So that a toy's battery capsule can be bolted into other builds, its end needs a threaded socket, which is trapped as the two half-shells close; 100,000 a year. Depths are from the capsule's end face. The shells form a round seat of 11.2 mm from 1.6 to 4.6 mm, then a wider gap up to 6.2 mm, and then, in the lower shell only, a rib with a half-round opening, also of 11.2 mm. In the gap two ribs, centred 2.8 mm to either side of the axis, stand 6.05 mm below it. A bolt enters through a 9.6 mm hole in the end face; its trapezoidal thread is 8.5 mm across, with 2.5 mm pitch and 1 mm depth. Tightening pulls the socket outwards with up to 400 N and must not turn it.

Both the pull and the twist go through one square flange in the gap. It is 12 mm wide and 1.4 mm thick, with its corners rounded to 2.5 mm. The corners reach past the round seat and bear on about 40 mm² of the shells, so 400 N gives 10 MPa. Its lower flat side lies 0.05 mm above the two ribs, which stops it from turning.

The body is 11 mm round and 6 mm long, with 0.2 mm of play in the seat. ABS is strong enough and moulds easily at this size.

The mould parts at the flange. Inside, two core pins meet along a single ridge of thread, 330 degrees long, so the bush comes straight out without unscrewing. The bore of 8.8 mm leaves a wall of 1.1 mm, which the shells back up from outside.

The part in CadQuery (millimetres):

```python
"""End bush. A socket for the kit's bolts in the capsule's end. z = 0 is its outer end, 1.6 mm inside the capsule's end face, and z points into the capsule."""

import math
import cadquery as cq

DRAFT = 0.6
THREAD_D = 8.5
THREAD_PITCH = 2.5
THREAD_DEPTH = 1
CREST = 0.8
THREAD_BORE, RIDGE_TURN, THREAD_PLAY = 8.8, 330, 0.24  # a nut has one turn of thread, which leaves a plain mould and bears 400 N
BUSH_D, BUSH_L, BUSH_FLANGE, BUSH_FLANGE_T, BUSH_FLANGE_AT = 11, 6, 12, 1.4, 3


def threaded_hole(body, z0, z1):
    """A bore from z0 to z1, with one turn of thread whose middle lies above the x axis."""
    middle = (z0 + z1) / 2
    mouth_r = THREAD_BORE / 2 + (z1 - z0) / 2 * math.tan(math.radians(DRAFT))
    bore = (
        cq.Workplane("XZ")
        .polyline([(0, z0), (mouth_r, z0), (THREAD_BORE / 2, middle), (mouth_r, z1), (0, z1)])
        .close()
        .revolve(360, (0, 0, 0), (0, 1, 0))
    )
    root_r, slope = THREAD_D / 2 - THREAD_DEPTH, (THREAD_PITCH / 2 - CREST) / THREAD_DEPTH
    tip_r, foot_r, rise = THREAD_BORE / 2 - THREAD_DEPTH, THREAD_BORE / 2 + 0.15, THREAD_PITCH * RIDGE_TURN / 360
    half = lambda r: (CREST - THREAD_PLAY) / 2 + slope * (r - root_r)
    ridge = (
        cq.Workplane("XZ")
        .polyline([(tip_r, -half(tip_r)), (foot_r, -half(foot_r)), (foot_r, half(foot_r)), (tip_r, half(tip_r))])
        .close()
        .sweep(cq.Wire.makeHelix(THREAD_PITCH, rise, foot_r), isFrenet=True)
        .rotate((0, 0, 0), (0, 0, 1), -RIDGE_TURN / 2)
        .translate((0, 0, middle - rise / 2))
    )
    return body.cut(bore).union(ridge)


flange = (
    cq.Workplane("XY")
    .workplane(offset=BUSH_FLANGE_AT)
    .rect(BUSH_FLANGE, BUSH_FLANGE)
    .extrude(BUSH_FLANGE_T)
    .edges("|Z")
    .fillet(2.5)
)
part = cq.Workplane("XY").circle(BUSH_D / 2).extrude(BUSH_L).union(flange)

result = threaded_hole(part, 0, BUSH_L)
```
